Two columns of an overhead gantry must be held at their spacing, high above an open conveyor lane. Design the member between them. 120 are needed a year.

- Datum: the middle of the member, on the line between the column centres, 1,820 mm above the floor.
- At each end it is welded to an upright bolting flange, 120 mm wide and 160 mm high, centred on that line. The flanges' inner faces stand 3,586 mm apart. Each has a 20 mm vent hole at its centre.
- End stops on the gantry can push or pull it with 8.2 kN along its length.
- It may sag no more than 1.5 mm under its own weight.
- A moving gripper passes 50 mm inside the column line. The same member also ties the gantry's rear columns, where a hanging conduit passes 45 mm inside the line. Both come this close only between the flanges, well clear of them.
- The lane needs 1.5 m of clear height.
- Indoors, among coolant mist.

The span rules here, not the force. I take S235 square tube, 80 × 80 × 4 mm, sawn square at 3,586 mm and painted after its flanges are welded on.

The section has about 1,175 mm², so 8.2 kN gives 7 MPa. As a pin-ended strut it buckles at π²EI/L² = 179 kN. Its own weight bends it about 0.8 mm if the ends are taken as free to turn, inside the 1.5 mm allowed.

The tube reaches 40 mm from the column line, which leaves 10 mm to the passing gripper and 5 mm to the conduit. A 100 mm tube would touch both. It also fits within the 120 mm flange with 20 mm a side for the weld. Tube of this length can come some 5 mm out of straight, which would use up the gap to the conduit, so any sideways bow must face out of the gantry when the bar is bolted up.

There are no holes in the bar. The flanges' vent holes open into it, and all bolting stays in the flanges, so the saw does the whole job.

The part in OpenSCAD (millimetres):

```openscad
// Tie bar.

$fn = 96;

SPAN = 3800;
COLUMN = 160;
BAR = 80;      // square tube
BAR_WALL = 4;  // and its wall
TIE_FLANGE_T = 12;
TIE_PAD_T = 15;

module rounded_rectangle(w, h, r) {
    offset(r = r)
        square([w - 2 * r, h - 2 * r], center = true);
}

module tube_section(w, h, wall) {
    difference() {
        rounded_rectangle(w, h, 2 * wall);
        rounded_rectangle(w - 2 * wall, h - 2 * wall, wall);
    }
}

TIE_L = SPAN - COLUMN - 2 * (TIE_PAD_T + TIE_FLANGE_T);

rotate([90, 0, 90])
    linear_extrude(height = TIE_L, center = true)
        tube_section(BAR, BAR, BAR_WALL);
```
